When a child pushes a toy robot backward, its shins lean up to 12° on the feet. A spring in each ankle has to bring the body upright again, onto a stop.

Positions are (back, up) from the ankle axis.

- It sits round the foot's 6 mm pivot, in a gap 3.2 mm long between shin and foot.
- On the foot it can bear against a boss 5.5 mm across at (-17, -10.5).
- On the shin it can bear against a peg 2.6 mm across at (-1.7, 6.5).
- Torque: at least 10 N mm on the stop and 15 at full lean. There the upper body, about 270 g on two ankles, hangs some 3 mm behind the axis.
- Left and right ankles have the same layout, seen from the same side.
- Indoor use, handled by children; no rust.

The toy has two, so 600,000 are needed a year.

At full lean the body pulls back with 2.6 N x 3 mm = 8 N mm, shared by two ankles. The rest of the torque is there for friction.

A torsion spring fits the short gap. It is wound from 0.7 mm stainless 301 wire. Hooked on at the stop, as drawn, it has 2.26 turns at a mean diameter of 7.4 mm, so it is 2.5 mm long and leaves 0.35 mm round the pivot. One leg, 23 mm long, reaches the foot's boss; the other, 7.3 mm, reaches the shin's peg.

With about 62 mm of working wire the rate is 0.63 N mm per degree. Hooked on with 21° of preload, it gives 13 N mm on the stop and 21 at 12° of lean. For that it must be wound 21° further than drawn: 2.31 turns at a mean diameter of 7.2 mm, which still leaves 0.25 mm round the pivot. The wire then sees 32 x 21 / (π x 0.7³) = 620 MPa, well within spring wire.

Load opens the coil, so it can't grip the pivot. The same spring fits both ankles.

The part in build123d (millimetres):

```python
"""Ankle spring, drawn as hooked on at the stop; free, it is wound 21 degrees further. It holds the shin upright on its stop with 13 N mm, and brings it back from a lean with 21."""

import math
from build123d import *

ANKLE = (24, 30)
SPRING_WIRE, SPRING_R, SPRING_COILS, SPRING_PITCH = 0.7, 3.7, 2, 0.8  # wire, mean radius, whole turns, pitch
ANKLE_PEG = ((22.3, 36.5), 2.6)
BOX_PEGS = [(-8, 16), (7, 19.5)]
BOX_PEG_BOSS = 5.4


def polar(centre, radius, degrees):
    return centre[0] + radius * math.cos(math.radians(degrees)), centre[1] + radius * math.sin(math.radians(degrees))


def spring_leg(pivot, peg, d, outside):
    """The angle between a spring's leg and the line from its pivot to the peg that it lies on, and the heading of that line."""
    offset = SPRING_R + (1 if outside else -1) * ((SPRING_WIRE + d) / 2 + 0.02)
    return math.degrees(math.asin(offset / math.dist(pivot, peg))), math.degrees(math.atan2(peg[1] - pivot[1], peg[0] - pivot[0]))


def spring_legs(pivot, first, second, lengths, outside):
    """Heading and length of the leg that runs into the coil, and of the one that leaves it."""
    (lean_in, toward_in), (lean_out, toward_out) = spring_leg(pivot, *first, outside), spring_leg(pivot, *second, outside)
    come = toward_in + 180 - lean_in
    return (come, lengths[0]), (come + 360 * SPRING_COILS + (toward_out + lean_out - come) % 360, lengths[1])


ANKLE_SPRING = spring_legs(ANKLE, (BOX_PEGS[1], BOX_PEG_BOSS + 0.13), ANKLE_PEG, (23, 7.3), False)


def spring_tips(legs):
    (come, first), (go, second) = legs
    return (0, *polar(polar((0, 0), SPRING_R, come - 90), -first, come)), (SPRING_PITCH * (go - come) / 360, *polar(polar((0, 0), SPRING_R, go - 90), second, go))


legs = ANKLE_SPRING

(come, _), (go, _) = legs
(start, end), quarters = spring_tips(legs), round((go - come) / 90)
on_coil = lambda k: Vector(end[0] * k / quarters, *polar((0, 0), SPRING_R, come - 90 + (go - come) * k / quarters))
ways = [on_coil(0) - Vector(start), *[on_coil(k + 0.5) - on_coil(k - 0.5) for k in range(1, quarters)], Vector(end) - on_coil(quarters)]
with BuildPart() as spring:
    with BuildLine() as wire:
        Line(start, on_coil(0))
        for k in range(quarters):
            Spline(on_coil(k), on_coil(k + 0.5), on_coil(k + 1), tangents=ways[k:k + 2])
        Line(on_coil(quarters), end)
    with BuildSketch(Plane(start, z_dir=ways[0])):
        Circle(SPRING_WIRE / 2)
    sweep(path=wire.line)

result = spring.part
```
